The central housing of a model-aircraft servo, 40.5 x 21 mm outside, joins a cover at 4.1 and a top case (38.4 x 18.9 inside, less a corner post of 2.1 radius round each screw) at 11.0 mm above the servo's base; x runs from mid-length to the cable end, and four 2 mm screws pass at x ±17.9, y ±8.15. At the cable end a rubber boot's neck, 5.7 x 3.1, is squeezed into an opening of 5.4 x 2.8 centred at 2.9, whose top 0.2 is in this housing and the rest in the cover. From below it takes a motor at x -8.3 (can 16, bell 12.4 x 1.8, face at 13.4, M1.6 screws at y ±4.6, 3.84 pinion up to 15.25) and a sensor at x 11.2 (pilot 5, ears at y ±6.8 and height 8, 2 mm shaft rising through). Above, it holds 3.5 x 2 bushes with tops at 13.7 (x 0.7) and 18.3 (x -8.3, inside a turning 6.8 cup), and a 5 mm bearing bore from 15 to 18 at x 11.2 under 280 N sideways, while a 15.4 wheel turns at x 0.7 from 13.7 to 14.7; 20,000 a year.

Motor, sensor, two bushes and a bearing all need their places from one piece, so it's one moulding in PA6-GF30, with 1.1 walls and 0.5° of draft.

The gear floor rises to 12.8 and doubles as a spigot in the top case, with 0.05 a side. A dome covers the motor's bell, but is cut down to the motor's face where the wheel turns, which leaves the wheel 0.3 of air. A 6 mm turret carries the high bush inside the cup. Its side is open toward the wheel so that the pinion can mesh, and the mould's core forms that window from below without a slide.

The bearing sits on a peg of 5.04, a press fit, bored 2.3 for the sensor's shaft. At its foot, 280 N x 1.5 mm / 12 mm³ gives 35 MPa. Struts 1.5 thick spread this into the floor. The pedestal has a flat where the wheel passes.

The model, in CadQuery:

```python
"""Middle case."""

from math import radians, tan
import cadquery as cq

LENGTH = 40.5
WIDTH = 21
LOWER_SEAM = 4.1
UPPER_SEAM = 11
CORNER, EDGE, SEAM_BREAK = 1, 0.3, 0.15
SCREW_INSET = 2.35
SCREW_X, SCREW_Y = LENGTH / 2 - SCREW_INSET, WIDTH / 2 - SCREW_INSET
WALL, FLOOR, RIB, DRAFT = 1.1, 1, 0.9, 0.5
LEAD_IN, BREAK, INNER_R, SLIP = 0.3, 0.15, 0.5, 0.05  # chamfers, inside corners and the gap at a spigot
ROOM_X, ROOM_Y = LENGTH - 2 * WALL, WIDTH - 2 * WALL
POST_R = 2.1
SCREW_CLEAR = 2.2
GEAR_FLOOR, DOME_TOP, DIVIDER_FOOT, DIVIDER_X = 12.8, 14.3, 5.5, 4.7
UNDER_FLOOR = GEAR_FLOOR - WALL
TURRET_D, TURRET_BORE, TURRET_ROOF, WINDOW_X = 6, 4.2, 15.5, 1
PEDESTAL_D, PEDESTAL_TOP, BOSS_BORE, STRUT = 7.2, 14.7, 2.3, 1.5  # struts are the ribs that carry the stall load
RUN_GAP = 0.3  # beside turning teeth


class Gear:
    """An involute spur gear; shift is in modules."""

    def __init__(self, module, teeth, shift):
        self.module, self.teeth, self.shift = module, teeth, shift

    def radius(self, addendum):
        return self.module * (self.teeth / 2 + self.shift + addendum)

    @property
    def tip(self):
        return self.radius(1)


MOTOR_PINION, FIRST_WHEEL = Gear(0.3, 10, 0.4), Gear(0.3, 50, -0.4)
THIRD_PINION, OUTPUT_WHEEL = Gear(0.5, 12, 0.5), Gear(0.5, 30, -0.5)
OUTPUT_X = 11.2
CENTRE_X = OUTPUT_X - OUTPUT_WHEEL.radius(0) - THIRD_PINION.radius(0)
MOTOR_X = CENTRE_X - FIRST_WHEEL.radius(0) - MOTOR_PINION.radius(0)
FIRST_GEAR_Z = 13.7
SECOND_PINION_Z = 18.3
BUSH_D = 3.5
BUSH_L = 2
BUSH_PROUD = 0.2
CENTRE_BUSH_Z, TURRET_BUSH_Z = FIRST_GEAR_Z - BUSH_L, SECOND_PINION_Z - BUSH_L
END_PLAY = 0.1
LOWER_BEARING, LOWER_BEARING_Z = (5, 11, 3), 15  # 618/5, static rating 282 N
BEARING_RING = 0.8
BEARING_PRESS = 0.04
PEG_D = LOWER_BEARING[0] + BEARING_PRESS
BOSS_TOP = LOWER_BEARING_Z + LOWER_BEARING[2] - END_PLAY
MOTOR_D = 16
MOTOR_FACE = DOME_TOP - RIB
BELL_D = 12.4
MOTOR_SCREW_Y = 4.6
POT_Z = 7.2
POT_PILOT_D = 5
POT_EAR_Y = 6.8
POT_EAR_W = 3.4
POT_EAR_L = 0.8
POT_SCREW_PILOT = 1.4
MOTOR_SCREW = (1.6, 3, 2.4, 0.5)
POT_SCREW = (1.7, 4.5, 3, 0.9)
TIP_ROOM = 0.6  # beyond a screw's tip
BOOT_Z = 2.9
BOOT_NECK = (5.4, 2.8)
BOOT_CORNER = 0.8


def lean(height):
    """How far a drafted wall moves over this height."""
    return height * tan(radians(DRAFT))


def drafted(plan, start, end):
    """A plan extruded from one height to another, narrowing on the way."""
    return cq.Workplane(origin=(0, 0, start)).placeSketch(plan).extrude(end - start, taper=DRAFT)


def bar(x0, x1, width, start, end):
    """A drafted block from x0 to x1, centred on the x axis."""
    return (
        cq.Workplane(origin=((x0 + x1) / 2, 0, start))
        .rect(x1 - x0, width)
        .extrude(end - start, taper=DRAFT)
    )


def turned(*profile):
    """The solid that an outline of (radius, z) sweeps round the z axis."""
    return cq.Workplane("XZ").polyline(profile).close().revolve(360, (0, 0, 0), (0, 1, 0))


def boss(d, root, end):
    """A drafted round boss, d across at its free end."""
    return turned((0, root), (d / 2 + lean(abs(end - root)), root), (d / 2, end), (0, end))


def seat(d, mouth, bottom, lead=LEAD_IN):
    """A bore with a lead-in at its mouth."""
    inward = lead if bottom > mouth else -lead
    return turned((0, mouth), (d / 2 + lead, mouth), (d / 2, mouth + inward), (d / 2, bottom), (0, bottom))


def between_posts(length, width, post_r, start, end):
    """A drafted block that narrows from start to end and spares the four screw posts."""
    x, y = length / 2 - SLIP, width / 2 - SLIP
    inside = cq.selectors.BoxSelector((-x, -y, -1), (x, y, 1))
    plan = (
        cq.Sketch()
        .rect(length, width)
        .rarray(2 * (SCREW_X + post_r), 2 * (SCREW_Y + post_r), 2, 2)
        .rect(4 * post_r, 4 * post_r, mode="s")
        .reset()
        .vertices(inside)
        .fillet(post_r)
        .reset()
    )
    if width / 2 > SCREW_Y + 2 * INNER_R:
        plan = plan.vertices(cq.selectors.InverseSelector(inside)).fillet(INNER_R).reset()
    return drafted(plan, start, end)


def boot_notch():
    """The opening in the end wall that holds the boot's neck."""
    return (
        cq.Workplane(origin=(LENGTH / 2, 0, BOOT_Z))
        .box(3 * WALL, *BOOT_NECK)
        .edges("|X")
        .fillet(BOOT_CORNER / 4)
    )


def turret_window():
    """The motor pinion's bore in the turret, opened toward the first wheel."""
    height = TURRET_ROOF - MOTOR_FACE
    opening = cq.Workplane(origin=(WINDOW_X, 0, MOTOR_FACE)).box(
        TURRET_D, 2 * TURRET_D, height, centered=(False, True, False)
    )
    bore = cq.Workplane(origin=(0, 0, MOTOR_FACE)).circle(TURRET_BORE / 2).extrude(height)
    return (
        cq.Workplane(origin=(0, 0, MOTOR_FACE))
        .circle(TURRET_D / 2 + LEAD_IN)
        .extrude(height)
        .intersect(opening)
        .union(bore)
    )


def motor_divider():
    """The curved wall that closes the motor's pocket, and a rib at the can's far side."""
    r = MOTOR_D / 2 + 3 * SLIP
    span = UNDER_FLOOR, DIVIDER_FOOT
    rib_l = MOTOR_X + ROOM_X / 2 + WALL / 2 - r
    return (
        drafted(cq.Sketch().circle(r + WALL), *span)
        .intersect(bar(DIVIDER_X, DIVIDER_X + WIDTH, WIDTH, *span))
        .union(bar(DIVIDER_X, DIVIDER_X + WALL, ROOM_Y + WALL, *span))
        .cut(boss(2 * r, DIVIDER_FOOT, UNDER_FLOOR))
        .union(bar(-r - rib_l, -r, WALL, *span))
    )


bore, ear_top = LOWER_BEARING[0], POT_Z + POT_EAR_L
motor, centre, output = (MOTOR_X, 0, 0), (CENTRE_X, 0, 0), (OUTPUT_X, 0, 0)

# The band that shows
case_plan = cq.Sketch().rect(LENGTH, WIDTH).vertices().fillet(CORNER).reset()
case = drafted(case_plan, LOWER_SEAM, UPPER_SEAM).faces("|Z").edges().chamfer(SEAM_BREAK)

# Gear floor, which is the spigot for the top case
case = case.union(
    between_posts(ROOM_X, ROOM_Y, POST_R + SLIP, UPPER_SEAM, GEAR_FLOOR).faces(">Z").edges().chamfer(LEAD_IN)
)

# Motor dome, cut down to the motor's face where the first wheel turns; the second gear's turret, centre boss and ribs
case = (
    case.union(boss(BELL_D + 2 * WALL, GEAR_FLOOR, DOME_TOP).translate(motor))
    .cut(boss(2 * (FIRST_WHEEL.tip + RUN_GAP), DOME_TOP, MOTOR_FACE).translate(centre))
    .union(boss(BUSH_D + 2 * WALL, GEAR_FLOOR, FIRST_GEAR_Z - BUSH_PROUD).translate(centre))
    .union(boss(TURRET_D, DOME_TOP, SECOND_PINION_Z - BUSH_PROUD).translate(motor))
    .union(bar(CENTRE_X, OUTPUT_X, STRUT, GEAR_FLOOR, MOTOR_FACE))
    .union(bar(CENTRE_X - STRUT / 2, CENTRE_X + STRUT / 2, ROOM_Y - WALL, GEAR_FLOOR, MOTOR_FACE))
)

# Boss for the lower bearing, on three struts; its pedestal is flat where the first wheel passes
shoulder, peg = bore / 2 + BEARING_RING, PEG_D / 2
bearing_boss = turned(
    (0, PEDESTAL_TOP),
    (shoulder, PEDESTAL_TOP),
    (shoulder, LOWER_BEARING_Z),
    (peg, LOWER_BEARING_Z),
    (peg, BOSS_TOP - LEAD_IN),
    (peg - LEAD_IN, BOSS_TOP),
    (0, BOSS_TOP),
)
flat = cq.Workplane(origin=(OUTPUT_X - peg - SLIP - 2 * WALL, 0, MOTOR_FACE)).box(
    2 * WALL, PEDESTAL_D, LOWER_BEARING_Z - MOTOR_FACE, centered=(False, True, False)
)
case = (
    case.union(bar(OUTPUT_X - STRUT / 2, OUTPUT_X + STRUT / 2, ROOM_Y - WALL, GEAR_FLOOR, PEDESTAL_TOP))
    .union(bar(OUTPUT_X, (ROOM_X - WALL) / 2, STRUT, GEAR_FLOOR, PEDESTAL_TOP))
    .union(boss(PEDESTAL_D, GEAR_FLOOR, PEDESTAL_TOP).translate(output))
    .union(bearing_boss.translate(output))
    .cut(flat)
)

# Room for motor and sensor, with the divider and the potentiometer's two posts
ledge, reach = UPPER_SEAM - FLOOR, (ROOM_Y + WALL) / 2 - POT_EAR_Y
sensor_posts = (
    cq.Workplane(origin=(OUTPUT_X, 0, UNDER_FLOOR))
    .pushPoints([(0, -POT_EAR_Y), (0, POT_EAR_Y)])
    .circle(POT_EAR_W / 2)
    .extrude(ear_top - UNDER_FLOOR, taper=DRAFT)
)
sensor_ribs = (
    cq.Workplane(origin=(OUTPUT_X, 0, UNDER_FLOOR))
    .pushPoints([(0, -POT_EAR_Y - reach / 2), (0, POT_EAR_Y + reach / 2)])
    .rect(RIB, reach)
    .extrude(ear_top - UNDER_FLOOR, taper=DRAFT)
)
room = (
    between_posts(ROOM_X, ROOM_Y, POST_R, LOWER_SEAM, ledge)
    .faces(">Z")
    .edges()
    .fillet(EDGE)
    .union(between_posts(ROOM_X - 2 * WALL, ROOM_Y - 2 * WALL, POST_R + WALL, ledge, UNDER_FLOOR))
    .cut(sensor_posts)
    .cut(sensor_ribs)
    .cut(motor_divider().translate(motor))
)
case = case.cut(room)

# Step that the centre bush stands on, beside the motor's can
can = cq.Workplane(origin=(MOTOR_X, 0, CENTRE_BUSH_Z)).circle((MOTOR_D + WALL) / 2).extrude(-RIB)
step = cq.Workplane(origin=(CENTRE_X, 0, CENTRE_BUSH_Z)).circle(BUSH_D / 2 + WALL).extrude(-RIB).cut(can)
case = case.union(step)

# Seats and holes
case = (
    case.cut(seat(BELL_D + SLIP, UNDER_FLOOR, MOTOR_FACE).translate(motor))
    .cut(turret_window().translate(motor))
    .cut(seat(BUSH_D, SECOND_PINION_Z - BUSH_PROUD, TURRET_BUSH_Z).translate(motor))
    .cut(seat(BUSH_D, FIRST_GEAR_Z - BUSH_PROUD, CENTRE_BUSH_Z).translate(centre))
    .cut(seat(POT_PILOT_D + SLIP, UNDER_FLOOR, GEAR_FLOOR).translate(output))
    .cut(boss(BOSS_BORE, GEAR_FLOOR, BOSS_TOP).translate(output))
)
motor_hole = boss(MOTOR_SCREW[0] + 2 * SLIP, MOTOR_FACE, DOME_TOP)
pot_hole = seat(POT_SCREW_PILOT, ear_top, POT_Z + POT_SCREW[1] + TIP_ROOM, BREAK)
case_hole = boss(SCREW_CLEAR, LOWER_SEAM, UPPER_SEAM)
for side in (-1, 1):
    case = (
        case.cut(motor_hole.translate((MOTOR_X, side * MOTOR_SCREW_Y, 0)))
        .cut(pot_hole.translate((OUTPUT_X, side * POT_EAR_Y, 0)))
        .cut(case_hole.translate((-SCREW_X, side * SCREW_Y, 0)))
        .cut(case_hole.translate((SCREW_X, side * SCREW_Y, 0)))
    )
case = case.cut(boot_notch())

result = case
```
